The two end plates of a wafer rotor need a bar between them at the top, midway between the upper cassette rails.

- Distance between the plates' inner faces: 197 mm.
- Each plate has a round-ended pocket for the bar's end, centred 129 mm above the spin axis. It is 11.3 mm long in the radial direction, 6.1 mm wide and 3.3 mm deep.
- A trim screw's head on the rear plate reaches up to 121.8 mm above the axis. Outward, the bar may go to the plates' rim at 174.5 mm.
- The rotor turns at up to 2,000 rpm (209 rad/s). The bar carries no load but its own mass, and should stay under half the yield of its material.
- It runs in deionised water and warm nitrogen, up to 90 °C, and may not corrode. The plates are of 316L.
- One rotor a machine, 150 machines a year.

The only load here is the bar's own mass, so more metal brings more load, and the shape of the section counts. I stand a flat bar on edge: 12 mm deep in the radial direction and 6 mm thick.

It weighs 12 x 6 x 197 mm³ x 0.008 g/mm³ = 114 g and pulls outward with 0.114 x 0.129 x 209² = 642 N. Held fast at both ends, it bends by 642 x 197 / 12 / (6 x 12² / 6) = 73 MPa, 43% of the 170 MPa or so at which 316L plate may yield at 90 °C, and so under half. Laid flat, the same bar would see twice that, 146 MPa, over the half allowed.

Its inner edge lies 123 mm from the axis, 1.2 mm clear of the trim screw's head.

At each end a tenon, 6 mm wide and 3 mm long, drops into the plate's pocket and holds the bar in place for welding. Bar and tenons are one laser cut from 6 mm 316L, the same steel as the plates.

CAD program (FreeCAD, mm):

```python
"""Tie rod. x points outward, and x = 0 lies 129 mm from the spin axis; y runs from the rear plate's inner face to the front plate's."""

import FreeCAD as App
import Part
from FreeCAD import Vector

ROTOR_T = 8
ROTOR_FRONT = -85
ROTOR_FLOOR = -290
ROTOR_SPAN = ROTOR_FRONT - ROTOR_T - ROTOR_FLOOR
TIE_DEEP = 12
TIE_T = 6
TENON_W = 6
TENON_LONG = 3


def span(size, middle=0):
    return (middle - size / 2, middle + size / 2)


def block(xs, ys, zs):
    return Part.makeBox(xs[1] - xs[0], ys[1] - ys[0], zs[1] - zs[0], Vector(xs[0], ys[0], zs[0]))


def tenons(x, thick):
    """At both ends of a bar that runs along y."""
    return block(span(TENON_W, x), (-TENON_LONG, ROTOR_SPAN + TENON_LONG), span(thick))


deep = TIE_DEEP
thick = TIE_T

part = block(span(deep), (0, ROTOR_SPAN), span(thick))
part = part.fuse(tenons(0, thick)).removeSplitter()

result = part
Part.show(result)
```
